Upper shaft bearing and grind-setting post of a hand coffee mill, fixed in a steel dome. Datum: the dome's top face, on the shaft axis.

- **Dome:** 1.5 mm sheet, 12.1 mm hole. A lock nut, M12 x 1 and 8.1 mm high, clamps from beneath.
- **Shaft:** 7.95 mm, turns by hand and slides 4 mm. Its other bearing is 72.5 mm below and may be 0.2 mm off line.
- **Setting nut:** M12 x 1, 14.5 mm high, climbs 4 mm from its lowest position, where it must land on you.
- **Washer on that nut:** may not turn. Two keys, 4.4 mm wide and 10.6 mm across, hang 6.5 mm down inside the nut. You must not touch the washer's face.
- **Spring below:** presses a 16 mm washer against your lower end, 20 to 29 N.

The nut carries up to 220 N. Beans touch the lower end. Make 10,000 a year.

A shaft turning by hand without oil wants a bearing metal, and the threads want strength: phosphor bronze, turned from bar and nickel plated where it shows and meets beans.

A collar 16 mm across and 1.5 mm high sits on the dome and is the setting nut's lower stop. M12 x 1 threads run down to -10 and up to 15.7, just under the washer's lowest position at 16. Reliefs 1.6 mm wide let both nuts run up to their seats.

The bore is 8 mm over only 6 mm of length, and 8.3 mm elsewhere. With 0.05 mm of play the shaft can lean 0.6 mm over 72.5 mm, enough for the 0.2 mm error. A full-length bore would allow 0.14 mm and bind.

A slot 4.7 mm wide and 6.8 mm deep across the top takes the keys. They clear its floor by 0.6 mm at the bottom of the travel and still engage by 2.2 mm at the top.

The part in OpenSCAD (millimetres):

```openscad
// Bush.

$fn = 96;

DOME_T = 1.5;
BORE = 8;
THREAD = 12;
BUSH_LEAD = 0.6;
COLLAR_D = 16;
COLLAR_H = 1.5;
BUSH_TOP = 15.7;
BUSH_END = -10;
RELIEF_D = 10.6;
RELIEF_W = 1.6;
// only this short land bears, so the shaft finds both its bearings
LAND_FROM = -3;
LAND_TO = 3;
FREE_BORE = 8.3;
// across the top of the bush, for the keys of the thrust washer
SLOT_W = 4.7;
SLOT_H = 6.8;

eps = 0.01;

// Half section: up the outside, then down the bore.
module profile() {
    polygon([
        [FREE_BORE / 2, BUSH_END],
        [THREAD / 2 - BUSH_LEAD, BUSH_END],
        [THREAD / 2, BUSH_END + BUSH_LEAD],
        [THREAD / 2, -DOME_T - RELIEF_W],
        [RELIEF_D / 2, -DOME_T - RELIEF_W],
        [RELIEF_D / 2, -DOME_T],
        [THREAD / 2, -DOME_T],
        [THREAD / 2, 0],
        [COLLAR_D / 2, 0],
        [COLLAR_D / 2, COLLAR_H],
        [RELIEF_D / 2, COLLAR_H],
        [RELIEF_D / 2, COLLAR_H + RELIEF_W],
        [THREAD / 2, COLLAR_H + RELIEF_W],
        [THREAD / 2, BUSH_TOP - BUSH_LEAD],
        [THREAD / 2 - BUSH_LEAD, BUSH_TOP],
        [FREE_BORE / 2, BUSH_TOP],
        [FREE_BORE / 2, LAND_TO],
        [BORE / 2, LAND_TO],
        [BORE / 2, LAND_FROM],
        [FREE_BORE / 2, LAND_FROM]
    ]);
}

difference() {
    rotate_extrude() profile();
    translate([-COLLAR_D / 2, -SLOT_W / 2, BUSH_TOP - SLOT_H])
        cube([COLLAR_D, SLOT_W, SLOT_H + eps]);
}
```
